The left wall of a cardboard head ends in an open corrugated edge that hands and the desk will fray. Design a cover for it.

The datum is the middle of that edge, on the wall's outer board face. The wall is 3 mm thick and 150 mm from front to back, with 2.5 mm corner radii. A grey skin, 0.3 mm thick, covers its outside. Over that, a second 0.3 mm piece wraps the front corner, from 36 mm in front of the datum forwards and up to 42 mm high; your part should hold its foot down.

The head stands on a flap, and its front and back walls are 0.3 mm clear of it. Don't exceed that under this wall. It only sees handling, in a dry hall. One is needed each year.

I use grey duct tape because at 0.3 mm it just fills the gap that the front and back walls leave under this one. Anything thicker would make the head rock.

A strip 24.7 mm wide, just over half of a 48 mm roll, is enough. About 3 mm goes under the wall, ending flush with its inner face, 0.7 mm goes on past the layers outside, and 21 mm turns up outside. That closes the open flutes and covers most of the corner piece's lower half on this wall, which holds its foot down.

The outer leaf is shaped 0.6 mm off the board, to pass over both layers at the front. Where only one layer lies beneath, it is pressed down by hand. At 138 mm long it stops 6 mm short of each end of the wall, clear of the rounded corners. It is cut flat and folded once, with a 0.5 mm bend.

The part in CadQuery (millimetres):

```python
"""Side tape.

x points out of the wall, y up and z to the back; the brief's datum is at (97, 0, 69).
"""

import cadquery as cq

BOARD = 3
WIDTH = 194
TAPE = 0.3
SIDE_TAPE_LONG, SIDE_TAPE_OUT = 138, 21
TAPE_R = 0.5  # folds over a cut edge


def over(layer):
    """From the board's outside to the middle of a layer of tape."""
    return (layer - 0.5) * TAPE


start = WIDTH / 2 - BOARD
outside = WIDTH / 2 + over(3) + TAPE / 2
inside = outside - TAPE
outer_r = TAPE_R + TAPE / 2
inner_r = TAPE_R - TAPE / 2

# The cut edge of the folded tape
result = (
    cq.Workplane("XY")
    .moveTo(start, -TAPE)
    .lineTo(outside - outer_r, -TAPE)
    .tangentArcPoint((outer_r, outer_r))
    .lineTo(outside, SIDE_TAPE_OUT)
    .lineTo(inside, SIDE_TAPE_OUT)
    .lineTo(inside, inner_r)
    .tangentArcPoint((-inner_r, -inner_r))
    .lineTo(start, 0)
    .close()
    .extrude(SIDE_TAPE_LONG)
)
```
